This is the forearm of a welding robot, between its roll and tilt reducers. Datum: the roll reducer's output face; x runs along the roll axis, y sideways.

- Roll output: 97 mm across, standing 4 mm out of its case, twelve M5 on a 72 mm circle. A tube for hose and cables needs a 56 mm bore on the axis.
- Tilt axis: parallel to y, at x 440.5. Its reducer seats at y 76 and faces the roll axis: flange 90 mm, body 72 mm, twelve M3 on 84 mm.
- Tilt motor: 40 mm square, 97 long, axis along x at y 103, front at x 385.5. It drives through mitre gears and must come out sideways, with the 10 mm plate before its front. Two M4 hold the plate from the roll axis's side, at x 390.5, z ±10.
- Cover: 2 mm sheet on the outer face, y 124, over motor and gears. Six M3: at x 240.5 and 360.5, z ±30, and at x 471.5, z ±31.
- The tool swings past: keep y below 65 free from x 210.5 on. The hose runs there.
- Load: 6 kg, 260 mm beyond the tilt axis; peak torque 125 N m in roll, 50 N m in tilt.
- Keep it light. Spatter and dust. 100 a year.

The hose and the swinging tool own the middle, so the arm runs down one side only. A356 keeps the weight low. At 100 a year sand casting suits the shape: a drum, a curved hollow beam and a cross barrel in one piece, with two cores.

The drum is 136 mm across with a 16 mm floor, 13 mm where the reducer's output sits in it. Its far end is open: the hose leaves there, and the twelve M5 are driven from inside. At peak roll torque they share 125 / 0.036 = 3.5 kN, about 290 N each.

From x 210.5 on, the beam's inner face stays beyond y 65. A milled bay, 167 × 46 mm and open to the outside, takes the motor with its plate and leaves 60 mm behind it for its plug. The wires reach it through the hollow beam.

The barrel is 100 mm across. It has a 90 mm seat for the reducer and a 74 mm room for the mitre gears. Milling from four sides finishes every seat.

The part in build123d (millimetres):

```python
"""Forearm. The brief's datum, the roll reducer's output face, lies at x 199.5 here."""

import functools
import math
from bisect import bisect
from collections import namedtuple
from itertools import accumulate
from build123d import *

FIT = 0.04  # play of the roll reducer's output in its recess, added to the bore
LEAD = 0.5  # lead-in chamfer
DRAFT, LEAST_DRAFT = 1.5, 1.1  # degrees, on castings
STOCK = 3  # machining stock on castings
CLEAR = {3: 3.4, 4: 4.5, 5: 5.5, 6: 6.6, 8: 9, 10: 11, 12: 13.5, 16: 17.5}  # ISO 273, medium
ZERO_MARK = (4, 1.5)  # a drilled dimple; two of them stand in line at each axis's zero
StrainWave = namedtuple("StrainWave", "outside flange circle bolt body depth height output out_circle out_bolts out_bolt")
ROLL_REDUCER = StrainWave(147, 11, 132, 5, 115, 32.5, 25, 97, 72, 12, 5)  # size 32, hollow
TILT_REDUCER = StrainWave(90, 8, 84, 3, 72, 6, 12, 62, 46, 8, 4)  # size 20, flat
WAVE_BOLTS = 12
FOREARM = 640
BLOCK_FRONT = 150
ROLL_COVER = 25
ROLL_SINK = 8
ROLL_RECESS = 3
ROLL_PILOT = 56
ROLL_SEAT_AT = BLOCK_FRONT + ROLL_COVER - ROLL_SINK
DRUM_START = ROLL_SEAT_AT + ROLL_REDUCER.height - ROLL_RECESS
FOREARM_R, FOREARM_DRUM_END, FOREARM_WALL, FOREARM_FLOOR, FOREARM_SEAT = 68, 345, 9, 16, 84
BEAM_ROWS = [(215, 14, 60, -26, 26, 3, 0), (290, 36, 88, -42, 42, 4, 0), (350, 52, 112, -47, 47, 5, 0), (410, 66, 127, -46, 46, 6, 0), (540, 70, 127, -41, 41, 6, 0), (640, 72, 127, -38, 38, 6, 0)]
WRIST_R, WRIST_IN, WRIST_OUT = 50, 68, 124
TILT_AXIS_Y = 103
BEVEL_ROOM = 74
BEVEL_HUBS = (16, 20)
TILT_MOTOR_AT, TILT_PLATE, TILT_FLOOR = FOREARM - 55, 10, 81
BEAM_POCKET, BEAM_CORNER = (428, TILT_MOTOR_AT + TILT_PLATE, 46), 6.5  # from, to, height
BEAM_COVER_SCREWS = [(x, z) for x in (440, 560) for z in (-30, 30)] + [(FOREARM + 31, z) for z in (-31, 31)]
LINK_OUT = 64
X, Y, Z = Vector(1, 0, 0), Vector(0, 1, 0), Vector(0, 0, 1)
CUT = Mode.SUBTRACT
ON_FLOOR = (Align.CENTER, Align.CENTER, Align.MIN)
SLOPE, LEAST_SLOPE = (math.tan(math.radians(angle)) for angle in (DRAFT, LEAST_DRAFT))


def facing(way, x=0, y=0, z=0):
    """The plane through a point whose normal is way. Its first axis is x, or y if it faces along x."""
    return Plane((x, y, z), x_dir=Y if abs(way.X) > 0.9 else X, z_dir=way)


def polar(radius, angle):
    return radius * math.cos(math.radians(angle)), radius * math.sin(math.radians(angle))


def ring(count, circle, start=None):
    """Points on a bolt circle; without a start they straddle the first axis."""
    return [polar(circle / 2, (180 / count if start is None else start) + 360 * k / count) for k in range(count)]


def rectangle(u0, v0, u1, v1, radius=0):
    return [(u0, v0, radius), (u1, v0, radius), (u1, v1, radius), (u0, v1, radius)]


def outline(points, bevel=False):
    """A face through corners (u, v) or (u, v, radius); with bevel the third number is a chamfer."""
    spots, runs = [Vector(p[0], p[1]) for p in points], []
    for k, p in enumerate(points):
        here, size = spots[k], p[2] if len(p) > 2 else 0
        back, ahead = (spots[k - 1] - here).normalized(), (spots[(k + 1) % len(spots)] - here).normalized()
        half = math.radians(back.get_angle(ahead)) / 2
        reach = size if bevel else size / math.tan(half)
        crown = here + (back + ahead).normalized() * (size / math.sin(half) - size) if size and not bevel else None
        runs.append((here + back * reach, crown, here + ahead * reach))
    edges = []
    for (start, crown, end), (following, _, _) in zip(runs, runs[1:] + runs[:1]):
        if (end - start).length > 1e-6:
            edges.append(Edge.make_line(start, end) if crown is None else Edge.make_three_point_arc(start, crown, end))
        if (following - end).length > 1e-6:
            edges.append(Edge.make_line(end, following))
    return Face(Wire(edges))


def pad(shape, thickness, plane=Plane.XY, mode=Mode.ADD, taper=0):
    """Extrudes an outline from the plane along its normal."""
    face = shape if isinstance(shape, Face) else outline(shape)
    face = face if face.normal_at().Z * thickness > 0 else -face
    extrude(face.moved(plane.location), abs(thickness), dir=plane.z_dir * math.copysign(1, thickness), taper=taper, mode=mode)


def turned(points, plane=Plane.XY, mode=Mode.ADD, bevel=True):
    """Revolves corners (radius, level) or (radius, level, chamfer) about the plane's normal."""
    revolve(outline(points, bevel).moved(plane.location * Plane.XZ.location), Axis(plane.origin, plane.z_dir), mode=mode)


def studs(spots, diameter, height, plane=Plane.XY, mode=Mode.ADD):
    """Cylinders that stand on the plane."""
    with Locations(*[plane.location * Pos(*spot) for spot in spots]):
        Cylinder(diameter / 2, height, align=ON_FLOOR, mode=mode)


def holes(spots, diameter, depth, plane=Plane.XY):
    """Holes that go into the face which lies in the plane. A hole of a thread's size is tapped."""
    studs(spots, diameter, depth, plane.offset(-depth), CUT)


def seat(steps, plane=Plane.XY):
    """A stepped bore (diameter, depth) into the face in the plane, with a lead-in at its mouth."""
    mouth = steps[0][0] / 2
    points, level = [(0, 0), (mouth + LEAD, 0)], -LEAD
    for diameter, depth in steps:
        points += [(diameter / 2, level), (diameter / 2, -depth)]
        level = -depth
    turned(points + [(0, level)], plane, CUT)


def pointed_holes(spots, diameter, depth, plane):
    """Blind holes that end in the drill's point."""
    for spot in spots:
        turned([(0, 0), (diameter / 2, 0), (diameter / 2, -depth), (0, -depth - 0.3 * diameter)], Plane(plane.location * Pos(*spot)), CUT)


def zero_marks(planes):
    wide, deep = ZERO_MARK
    for plane in planes:
        pointed_holes([(0, 0)], wide, STOCK + deep, plane.offset(STOCK))


def faced(plane, diameter, height=12):
    """Takes the stock off a round face."""
    studs([(0, 0)], diameter, height, plane, CUT)


def loft_section(x, y0, y1, z0, z1, n, mid, slope):
    """The outline across x: y0 to y1 wide at height mid, z0 to z1 high; n says how full it is. Both halves lean in by the draft."""
    y, half, edges = (y0 + y1) / 2, (y1 - y0) / 2, []
    for high in (z1 - mid, z0 - mid):
        lean = min(slope * abs(high), 0.6 * half)
        turns = [k * math.pi / 400 for k in range(401)]
        rise = [abs(math.sin(t)) ** (2 / n) if 0 < k < 400 else 0 for k, t in enumerate(turns)]
        fine = [Vector(x, y + (half - lean * r) * math.copysign(abs(math.cos(t)) ** (2 / n), math.cos(t)), mid + high * r) for t, r in zip(turns, rise)]
        run = [0, *accumulate((b - a).length for a, b in zip(fine, fine[1:]))]
        spots = [(bisect(run, s := run[-1] * k / 16) - 1, s) for k in range(1, 16)]
        points = [fine[0], *(fine[i] + (fine[i + 1] - fine[i]) * ((s - run[i]) / (run[i + 1] - run[i])) for i, s in spots), fine[-1]]
        ways = [Vector(0, -lean, way * high).normalized() * (run[-1] / 16) for way in (1, -1)]
        edges.append(Edge.make_spline(points, ways, parameters=list(range(17)), scale=False))
    return Wire(edges)


def evened(rows, count=10):
    """Rows at even steps, on curves that pass through the given ones and never overshoot them."""
    steps = [b[0] - a[0] for a, b in zip(rows, rows[1:])]
    rates = [[(v - u) / h for u, v in zip(a, b)] for a, b, h in zip(rows, rows[1:], steps)]
    slopes = [rates[0], *([2 * p * q / (p + q) if p * q > 0 else 0 for p, q in zip(a, b)] for a, b in zip(rates, rates[1:])), rates[-1]]
    out = []
    for i in range(count):
        s, k = i * sum(steps) / (count - 1), 0
        while k < len(steps) - 1 and s > steps[k]:
            s, k = s - steps[k], k + 1
        t, h = s / steps[k], steps[k]
        out.append([(1 + 2 * t) * (1 - t) ** 2 * a + t * (1 - t) ** 2 * h * p + t * t * (3 - 2 * t) * b + t * t * (t - 1) * h * q for a, b, p, q in zip(rows[k], rows[k + 1], slopes[k], slopes[k + 1])])
    return out


def body(rows, wall=0, plane=Plane.XY):
    """A smooth solid along the plane's first axis through rows (x, y0, y1, z0, z1, n, mid); with a wall, the room inside it."""
    rows = [(x, y0 + wall, y1 - wall, z0 + wall, z1 - wall, n, mid) for x, y0, y1, z0, z1, n, mid in rows]
    return Solid.make_loft([loft_section(*row, 1.3 * SLOPE).moved(plane.location) for row in evened(rows)])


def barrel(plane, pull, low, high, radius, top_radius=None, edge=4):
    """A cast barrel about the plane's normal, with round edges; for draft, its ends rise toward the parting."""
    wide, across = radius + 1, Plane(plane.origin, x_dir=pull, z_dir=pull.cross(plane.z_dir))
    crown = wide * LEAST_SLOPE
    with BuildPart() as piece:
        turned([(0, low - crown - 0.1), (radius, low - crown - 0.1, edge), (top_radius or radius, high + crown + 0.1, edge), (0, high + crown + 0.1)], plane, bevel=False)
        pad([(-wide, low), (0, low - crown), (wide, low), (wide, high), (0, high + crown), (-wide, high)], 2 * wide, across.offset(-wide), Mode.INTERSECT)
    return piece.part


TILT_SEAT_Y = LINK_OUT + TILT_REDUCER.height
TILT_FEET = [(TILT_MOTOR_AT + TILT_PLATE / 2, way * 10) for way in (-1, 1)]
TILT_FEET_FACE, FEET_SEAT = 73, 8
TILT_MOTOR_BAY = rectangle(BEAM_POCKET[0], -BEAM_POCKET[2] / 2, BEAM_POCKET[1], BEAM_POCKET[2] / 2, BEAM_CORNER)
TILT_PINION_BAY, TILT_PINION_FLOOR = rectangle(BEAM_POCKET[1] - 20, -15, FOREARM - 15, 15, BEAM_CORNER), TILT_AXIS_Y - BEVEL_HUBS[1] / 2 - 2
DRUM_STEPS = [(ROLL_REDUCER.output + FIT, ROLL_RECESS), (ROLL_PILOT, FOREARM_FLOOR + STOCK)]
FOREARM_MARKS = [facing(Y, DRUM_START + 10, FOREARM_R), facing(Z, FOREARM, TILT_SEAT_Y + 16, WRIST_R)]


@functools.cache
def forearm_skin():
    with BuildPart() as skin:
        add(body(BEAM_ROWS))
        add(barrel(facing(X), Z, DRUM_START - STOCK, FOREARM_DRUM_END, FOREARM_R, edge=3))
        add(barrel(facing(Y, x=FOREARM), Z, WRIST_IN - 2, WRIST_OUT + 4, WRIST_R))
    return skin.part


@functools.cache
def forearm_room():
    start, end, high = BEAM_POCKET
    with BuildPart() as room:
        turned([(0, DRUM_START - 15), (ROLL_PILOT / 2 - STOCK, DRUM_START - 15), (ROLL_PILOT / 2 - STOCK, DRUM_START + FOREARM_FLOOR + 2), (FOREARM_R - FOREARM_WALL, DRUM_START + FOREARM_FLOOR + 2, 6), (FOREARM_R - FOREARM_WALL, FOREARM_DRUM_END + 1, 12), (0, FOREARM_DRUM_END + 12)], facing(X), bevel=False)
        add(body([(280, 20, 62, -22, 22, 3, 0), (330, 52, 92, -28, 28, 3, 0), (390, 74, 112, -26, 26, 3, 0), (start + 20, 86, 114, -18, 18, 3, 0)]))
        pad(rectangle(start + STOCK, STOCK - high / 2, end - STOCK, high / 2 - STOCK, 8), 60, facing(Y, y=TILT_FLOOR + STOCK))
        studs([(0, 0)], BEVEL_ROOM - 2 * STOCK, TILT_FLOOR + STOCK + 75 - WRIST_IN, facing(Y, FOREARM, WRIST_IN - 15))
    return room.part


inside, outside, rear = facing(-Y, FOREARM, WRIST_IN), facing(Y, y=WRIST_OUT), facing(-X, DRUM_START)
with BuildPart() as arm:
    add(forearm_skin())
    add(forearm_room(), mode=CUT)
    faced(rear, 4 * FOREARM_R)
    seat(DRUM_STEPS, rear)
    faced(facing(X, DRUM_START + FOREARM_FLOOR), FOREARM_SEAT, STOCK)
    holes(ring(ROLL_REDUCER.out_bolts, ROLL_REDUCER.out_circle), CLEAR[ROLL_REDUCER.out_bolt], FOREARM_FLOOR, rear)
    faced(outside, 4 * FOREARM)
    pad(TILT_MOTOR_BAY, TILT_FLOOR - WRIST_OUT, outside, CUT)
    pad(TILT_PINION_BAY, TILT_PINION_FLOOR - WRIST_OUT, outside, CUT)
    faced(inside, 2 * WRIST_R + 6)
    seat([(TILT_REDUCER.outside, TILT_SEAT_Y - WRIST_IN), (BEVEL_ROOM, WRIST_OUT - WRIST_IN)], inside)
    holes(ring(WAVE_BOLTS, TILT_REDUCER.circle), TILT_REDUCER.bolt, TILT_SEAT_Y - WRIST_IN + 11, inside)
    holes(TILT_FEET, CLEAR[4], 20, facing(-Y, y=WRIST_IN - 5))
    studs(TILT_FEET, FEET_SEAT, 12, facing(-Y, y=TILT_FEET_FACE), CUT)
    holes(BEAM_COVER_SCREWS, 3, 10, outside)
    zero_marks(FOREARM_MARKS)

result = arm.part
```
